At the end away from the drive, a rubber track turns round a free-running wheel. Design that wheel, for 100 a year.

Datum: the wheel's axis and the track's middle plane. The track's inner face must lie 95 mm from the axis. Guide horns 22 mm high stand on it, with their feet 16 mm either side of the middle plane, and the wheel runs between them.

The axle stands still. On it are two 6205 bearings (52 outside, 15 wide) with their inner faces 12 mm from the middle plane, kept apart by a 24 mm spacer. Lip seals, 52 x 7, follow from 28 to 35 mm. The arms that hold the axle begin at 38 mm.

The track can pull the wheel toward the drive with 9 kN. It runs in mud and stones.

The track pulls with 9 kN on a narrow tread, while the bearings need a wide hub. That makes a disc with a long boss, a good shape for sand-cast iron with a cored hub.

The tread is 190 mm across and 26 wide, which leaves 3 mm to the horns on each side. The rim is 11 mm deep and the web 9 mm thick. Five 28 mm holes save weight and let mud through.

The hub is 72 across and 70 long, so it holds both bearings and seals and clears the arms by 3 mm. Round the bearings 9 to 10 mm of iron remain.

Because the wheel turns and the axle does not, the outer rings must be tight: the seats are turned to 51.98 mm. Their shoulders are 23.6 apart against the 24 mm spacer, so the second bearing is pressed home against the spacer and not against its shoulder.

The model, in CadQuery:

```python
"""Idler."""

from math import radians, tan
import cadquery as cq

IDLER_D = 190
IDLER_W, IDLER_RIM, IDLER_WEB, IDLER_HUB_D, IDLER_HOLES, IDLER_HOLE_D, IDLER_HOLE_PCD = 26, 11, 9, 72, 5, 28, 120
DRAFT, CAST_R = 2, 3
BEARING_OD = 52
IDLER_SEAT_D = BEARING_OD - 0.02
COLLAR_L = 24
END_PLAY = 0.4
SHOULDER_D = 45
BARREL_L = 70
LEAD_IN = 1


def half_section(points):
    """A closed outline of (radius, height), ready to revolve about z."""
    return cq.Workplane("XZ").polyline(points).close()


def mirrored(points):
    return points + [(r, -z) for r, z in reversed(points)]


SEAT_FLOOR = (COLLAR_L - END_PLAY) / 2


def seats(d):
    return mirrored([(0, BARREL_L / 2), ((d + LEAD_IN) / 2, BARREL_L / 2), (d / 2, (BARREL_L - LEAD_IN) / 2), (d / 2, SEAT_FLOOR), (SHOULDER_D / 2, SEAT_FLOOR)])


def idler_casting():
    hub, rim, lean = IDLER_HUB_D / 2, IDLER_D / 2 - IDLER_RIM, tan(radians(DRAFT))
    top = [(0, BARREL_L / 2), (hub - (BARREL_L / 2 - IDLER_WEB / 2) * lean, BARREL_L / 2), (hub, IDLER_WEB / 2), (rim, IDLER_WEB / 2),
           (rim + (IDLER_W - IDLER_WEB) / 2 * lean, IDLER_W / 2), (IDLER_D / 2, IDLER_W / 2)]
    body = (
        half_section(mirrored(top))
        .revolve(360, (0, 0, 0), (0, 1, 0))
        .edges("%CIRCLE")
        .filter(lambda e: abs(abs(e.Center().z) - IDLER_WEB / 2) < 0.01)
        .fillet(CAST_R + 2)
    )
    holes = (
        cq.Workplane("XY")
        .polarArray(IDLER_HOLE_PCD / 2, 180 / IDLER_HOLES / 2, 360, IDLER_HOLES)
        .circle(IDLER_HOLE_D / 2)
        .extrude(IDLER_WEB, taper=-2 * DRAFT)
    )
    return body.cut(holes).cut(holes.mirror("XY"))


result = idler_casting().cut(half_section(seats(IDLER_SEAT_D)).revolve(360, (0, 0, 0), (0, 1, 0)))
```
